You are designing the upper skin of the left tail panel on a small unmanned aeroplane. Measure y outward along the panel from the aircraft's middle, x aft from the root's leading edge and z up from the chord plane. Ribs with a symmetrical section, 12 % thick, carry it: chord 246 mm at y 130, and 118 mm at y 552, where the leading edge lies at x 95. A moving flap fills the trailing edge from y 173 outward. Its hinge line starts at x 187 and runs 4.5° forward going out; stay 2 mm ahead of it. A servo case, 35 mm along x and 29 mm along y, turned with the hinge line and centred at x 138, y 211, reaches up to z 10 and needs 3 mm of air above it. Air loads on the panel reach 50 N. It stands in full sun. Twenty a year.

The servo is taller than the panel: near its rear end the skin's inside is only about 9.6 mm above the chord plane. Thickening the whole section would add drag along the full span, so the skin gets a local blister instead.

The blister is part of an egg with half axes of 43, 33 and 14 mm, centred at x 132, y 213. It rises nearly 8 mm above the skin and leaves more than 3 mm over the servo. Its smooth sides release from a tool and keep the sheet from thinning at a sharp edge.

ABS, 0.8 mm thick, is vacuum-formed over one male tool that includes the blister. Ribs and a leading-edge dowel give it the stiffness that the sheet lacks. A router then trims the edges and the flap's cut-out, with 3.5 mm corners for its cutter. Inboard of y 173 the skin runs on to the trailing edge. Pale paint keeps the sun's heat down.

The model, in FreeCAD:

```python
"""Left tail top. Drawn with y outward, then mirrored: in the result, outward is -y."""

import math
import FreeCAD as App
import Part
from FreeCAD import Vector

ROUTER_R = 3.5  # inside corners of trimmed shells
DRAFT = 3
FOOT = 8  # the forming tools run on so far past the rim
THICKNESS = 0.12
TAIL_ROOT, TAIL_TIP = 130, 552
TAIL_PANEL = TAIL_ROOT + 0.3
TAIL = dict(rows=[(TAIL_PANEL, 0, 246), (TAIL_TIP, 95, 118)], camber=0, skin=0.8)  # formed ABS skins on ribs
FLAP_AT = (187, 173)
FLAP_SWEEP = 4.5
FLAP_GAP = 2
BLISTER_AT, BLISTER = (132, 213, 6), (43, 33, 14)


def cos(angle):
    return math.cos(math.radians(angle))


def tan(angle):
    return math.tan(math.radians(angle))


FLAP_HINGE = App.Placement(Vector(*FLAP_AT, 0), App.Rotation(Vector(0, 0, 1), FLAP_SWEEP))


def closed(edges, *corners):
    """The edges, closed by straight lines through the corners."""
    first, last = edges[0], edges[-1]
    points = [last.valueAt(last.LastParameter), *corners, first.valueAt(first.FirstParameter)]
    return Part.Wire([*edges, *(Part.makeLine(a, b) for a, b in zip(points, points[1:]))])


def rib_at(surface, y):
    """Leading edge and chord at y."""
    root, tip = surface["rows"]
    t = (y - root[0]) / (tip[0] - root[0])
    return [a + (b - a) * t for a, b in zip(root[1:], tip[1:])]


def naca(u, camber, way):
    """Height of a NACA four-digit section with its camber at 40 %, as a share of the chord."""
    half = 5 * THICKNESS * (0.2969 * math.sqrt(u) - 0.126 * u - 0.3516 * u ** 2 + 0.2843 * u ** 3 - 0.1036 * u ** 4)
    return camber * (1 - ((u - 0.4) / (0.4 if u < 0.4 else 0.6)) ** 2) + way * half


def foil(surface, y, way, grow=0.0):
    """Points along the inside of a skin, moved out by grow, from the nose to the trailing edge."""
    lead, chord = rib_at(surface, y)
    points = [Vector(lead - grow, y, 0)]
    for k in range(1, 25):
        u = (1 - cos(k * 5)) / 1.5
        slope = (naca(u + 1e-5, surface["camber"], way) - naca(u - 1e-5, surface["camber"], way)) / 2e-5
        normal = Vector(-slope * way, 0, way).normalize() if k < 24 else Vector(0, 0, way)
        points.append(Vector(lead + u * chord, y, chord * naca(u, surface["camber"], way)) + normal * grow)
    return points


def curve(points):
    spline = Part.BSplineCurve()
    spline.interpolate(Points=points, Parameters=[float(k) for k in range(len(points))])
    return spline.toShape()


def skin(surface, way):
    """A whole upper or lower skin, before it is trimmed."""
    def band(y):
        inner, outer = foil(surface, y, way), foil(surface, y, way, surface["skin"])
        return closed([curve(inner), Part.makeLine(inner[-1], outer[-1]), curve(outer[::-1])])
    return Part.makeLoft([band(row[0]) for row in surface["rows"]], True, True)


def skin_room(surface, way, grow=0.0):
    """What lies under that skin, running on past its edges and ends."""
    def section(y):
        points = foil(surface, y, way, grow)
        nose, tail = points[0], points[-1]
        return closed(
            [curve(points)],
            tail + Vector(30, 0, -way * FOOT / 2),
            Vector(tail.x + 31, y, -way * FOOT),
            Vector(nose.x - FOOT * tan(DRAFT), y, -way * FOOT),
        )
    spans = [row[0] for row in surface["rows"]]
    return Part.makeLoft([section(y) for y in (spans[0] - FOOT, spans[-1] + FOOT)], True, True)


def blister(inset):
    """The egg that makes room for a tail servo."""
    a, b, c = (size - inset for size in BLISTER)
    # with its axis along x, the sphere has its seam at the bottom
    egg = Part.makeSphere(1, Vector(0, 0, 0), Vector(-1, 0, 0))
    egg = egg.transformGeometry(App.Matrix(a, 0, 0, 0, 0, b, 0, 0, 0, 0, c, 0, 0, 0, 0, 1))
    place = App.Placement(Vector(*BLISTER_AT), App.Rotation(Vector(0, 1, 0), 4))
    return egg.transformed(place.toMatrix())


def notch(corners):
    """A cut-out at a skin's edge, with the cutter's radius in its corners."""
    points = [Vector(x, y, -50) for x, y in corners]
    block = Part.Face(Part.makePolygon(points + points[:1])).extrude(Vector(0, 0, 100))
    return block.makeFillet(ROUTER_R, [e for e in block.Edges if e.BoundBox.ZLength > 99])


def on_flap(x, y):
    at = FLAP_HINGE.multVec(Vector(x, y, 0))
    return at.x, at.y


def trailing(y):
    return sum(rib_at(TAIL, y))


FLAP_START = FLAP_AT[1]
TAIL_NOTCH = [
    (trailing(FLAP_START) + 20, FLAP_START),
    (FLAP_AT[0] - FLAP_GAP / cos(FLAP_SWEEP), FLAP_START),
    on_flap(-FLAP_GAP, 420),
    (trailing(FLAP_START) + 20, on_flap(-FLAP_GAP, 420)[1]),
]


def make_tail_top():
    bump = blister(0).cut(skin_room(TAIL, 1, TAIL["skin"] / 2))
    bump = bump.cut(Part.makeBox(300, 300, 100, Vector(0, 0, -100)))
    top = skin(TAIL, 1).fuse(bump).removeSplitter()
    top = top.cut(blister(TAIL["skin"]))
    return top.cut(notch(TAIL_NOTCH)).removeSplitter()


piece = make_tail_top()

result = piece.mirror(Vector(0, 0, 0), Vector(0, 1, 0))
Part.show(result)
```
